- Floor of a plate cutter's carriage; everything aboard stands on it. 300 a year; dusty, -10 to 50 °C.
- Datum: middle of the housing's front edge; x right, y back, mm.
- Housing: 367 wide inside, y 1.5 to 465, slides on from the front; M4 into this part's edge at x ±108 (ends), y 60/425 (sides), 116/226/266 (left).
- Wheels: 12 mm axles at (-147.5, 28/437); 18 mm bushes, 11 deep, at (147.5, 27/436).
- Pinion, 30 across: (-82, 232.5), shifted ±2 for mesh; M5 at (±18, ±43) from it.
- Beam guide: 6 mm dowels (±100, 331); M6 (±50/±150, 319), (±100/±162, 405).
- Stops: M5 (-163, 197.5/267.5), (±35, 456).
- M4: skirts (±172, 72.5/142.5/322.5/392.5), tray (-140/166, 56), (166, 160), (-34/70, 288), earth (-165, 95).
- Sensor leads, 3 mm: (-142, 172.5/292.5).
- Load: 220 N m of sideways tipping, on the rear wheels, whose tracks are 247 apart.

Nearly every neighbour fixes a hole, so what remains is a flat plate and its thickness. I take 12 mm of 6061-T6. The 11 mm bushes then end 1 mm inside it, so tightening an axle clamps the plate and not the bush. M6 threads get two diameters of length, and the M4 holes in the edge keep 4 mm of metal above and below.

The tipping moment gives 220 / 0.247 = 890 N at each track, which bends the plate by 890 x 0.1235 = 110 N m at its middle. Even if only a 100 mm strip works, that is 110,000 / (100 x 12² / 6) = 46 MPa.

A laser cuts the outline, 366 x 463.5 mm, so the housing has 1 mm of play in width as it slides on. The pinion's window is 36 mm, enough for its ±2 mm shift. Threads, axle seats and dowel holes are drilled or reamed afterwards. The dowel holes are 5.98 mm, for a press fit, and all seats have a 0.5 mm lead-in.

The part in CadQuery (millimetres):

```python
"""Carriage base."""

import cadquery as cq

LEAD_IN = 0.5
PIN_PRESS = 0.02
RAIL_W = 250
RIDGE_X = 107
SHAFT_SUNK = 1.5
SHAFT_X = RAIL_W / 2 - SHAFT_SUNK
MODULE = 1
RACK_H = 12
RACK_LINE = RACK_H - MODULE
PINION_TEETH = 28
PINION_R = MODULE * PINION_TEETH / 2
DRIVE_SCREWS = [(x, y) for x in (-18, 18) for y in (-43, 43)]
PINION_WINDOW = 36
HOUSING_W = 370
HOUSING_L = 465
SHEET = 1.5
MIDDLE = HOUSING_L / 2
HOOD_W = HOUSING_W - 2 * SHEET
BASE_T, BASE_PLAY, BASE_EDGE_TAPPED = 12, 1, 11  # the housing slides on from the front until it butts on the base
BASE_W, BASE_L = HOOD_W - BASE_PLAY, HOUSING_L - SHEET
HOOD_SCREWS_X = (-108, 108)
WALL_SCREWS_Y = (60, 425)
INLET_AT = (105, 85)
LIFTER_SOCKET_AT = (215, 80)
PLASMA_SOCKET_AT = (255, 80)
BASE_EARTH_AT = (-165, 95)
CLIP_REACH = 11
SKIRT_X = 183
SKIRT_SCREW_IN = 11
SKIRT_SCREWS = (-160, -90, 90, 160)
ROLLER_BORE = 10
WHEEL_BORE = 12
WHEEL_REACH = 24
BUSHES = {ROLLER_BORE: (16, 22, 19), WHEEL_BORE: (18, 28, 24)}  # shank, collar and flats, by the axle
THROW = 1
WHEEL_X, WHEEL_IN = SHAFT_X + WHEEL_REACH, 28
Y_WHEELS = [(side * WHEEL_X, y) for side in (-1, 1) for y in (WHEEL_IN, HOUSING_L - WHEEL_IN)]
BEAM_W = 40
BEAM_Y = 378
GUIDE_Y = BEAM_Y - 7
GUIDE_SCREWS, GUIDE_DOWELS, DOWEL_D = [(x, -52) for x in (-150, -50, 50, 150)], [(-100, -40), (100, -40)], 6
HEEL_SCREWS = [(side * x, 34) for side in (-1, 1) for x in (100, 162)]
Y_PINION_X = -RIDGE_X + RACK_LINE + PINION_R
BRACKET_GAP = 22
BRACKET_SCREWS = [(-35, 16), (35, 16)]
SENSOR = (30, 18, 10)
SENSOR_WAY_D = 4.5
TRAY_SCREWS = [(-140, 56), (166, 56), (166, 160), (70, 288), (-34, 288)]


def about(centre, points):
    return [(centre[0] + x, centre[1] + y) for x, y in points]


def base_tapped_holes():
    """The holes through the base, by their thread."""
    return {4: [*TRAY_SCREWS, BASE_EARTH_AT, *SKIRT_HOLES],
            5: [*about((Y_PINION_X, MIDDLE), DRIVE_SCREWS), *about((0, BEAM_Y + BEAM_W + BRACKET_GAP), BRACKET_SCREWS),
                *[(-RAIL_W / 2 - BRACKET_GAP - out, MIDDLE + along) for along, out in BRACKET_SCREWS]],
            6: about((0, GUIDE_Y), GUIDE_SCREWS + HEEL_SCREWS)}


def edge_holes(plane, origin, along, depth):
    """Tapped holes at mid thickness, in from one edge of the base."""
    return cq.Workplane(plane, origin=origin).pushPoints([(a, 0) for a in along]).circle(2).extrude(depth)


SKIRT_HOLES = [(side * (SKIRT_X - SKIRT_SCREW_IN), MIDDLE + y) for side in (-1, 1) for y in SKIRT_SCREWS]
CLIP_SCREWS_Y = [at[0] + CLIP_REACH for at in (INLET_AT, PLASMA_SOCKET_AT, LIFTER_SOCKET_AT)]
WHEEL_BUSH_SEATS = [(x, y - THROW) for x, y in Y_WHEELS[2:]]
TOP_SEATS = {BUSHES[WHEEL_BORE][0]: WHEEL_BUSH_SEATS,
             DOWEL_D - PIN_PRESS: about((0, GUIDE_Y), GUIDE_DOWELS)}
SENSOR_WAYS = [(-RAIL_W / 2 - BRACKET_GAP + SENSOR[2] / 2, MIDDLE + y) for y in (-60, 60)]

base = (
    cq.Workplane("XY", origin=(0, SHEET, 0))
    .box(BASE_W, BASE_L, BASE_T, centered=(True, False, False))
    .edges("|Z").fillet(5)
    .faces(">Z").workplane(origin=(0, 0, 0))
    .pushPoints([(Y_PINION_X, MIDDLE)]).hole(PINION_WINDOW)
    .pushPoints(SENSOR_WAYS).hole(SENSOR_WAY_D)
)

# the fixed wheels' bores lead in from below, where the workplane's y points to the front
base = (
    base.faces("<Z").workplane(origin=(0, 0, 0))
    .pushPoints([(x, -y) for x, y in Y_WHEELS[:2]])
    .cskHole(WHEEL_BORE, WHEEL_BORE + 2 * LEAD_IN, 90)
)

for d, places in TOP_SEATS.items():
    base = (
        base.faces(">Z").workplane(origin=(0, 0, 0))
        .pushPoints(places).cskHole(d, d + 2 * LEAD_IN, 90)
    )

for thread, places in base_tapped_holes().items():
    base = base.faces(">Z").workplane(origin=(0, 0, 0)).pushPoints(places).hole(thread)

base = (
    base
    .cut(edge_holes("XZ", (0, SHEET, BASE_T / 2), HOOD_SCREWS_X, -BASE_EDGE_TAPPED))
    .cut(edge_holes("XZ", (0, HOUSING_L, BASE_T / 2), HOOD_SCREWS_X, BASE_EDGE_TAPPED))
    .cut(edge_holes("YZ", (-BASE_W / 2, 0, BASE_T / 2), [*WALL_SCREWS_Y, *CLIP_SCREWS_Y], BASE_EDGE_TAPPED))
    .cut(edge_holes("YZ", (BASE_W / 2, 0, BASE_T / 2), WALL_SCREWS_Y, -BASE_EDGE_TAPPED))
)

result = base
```
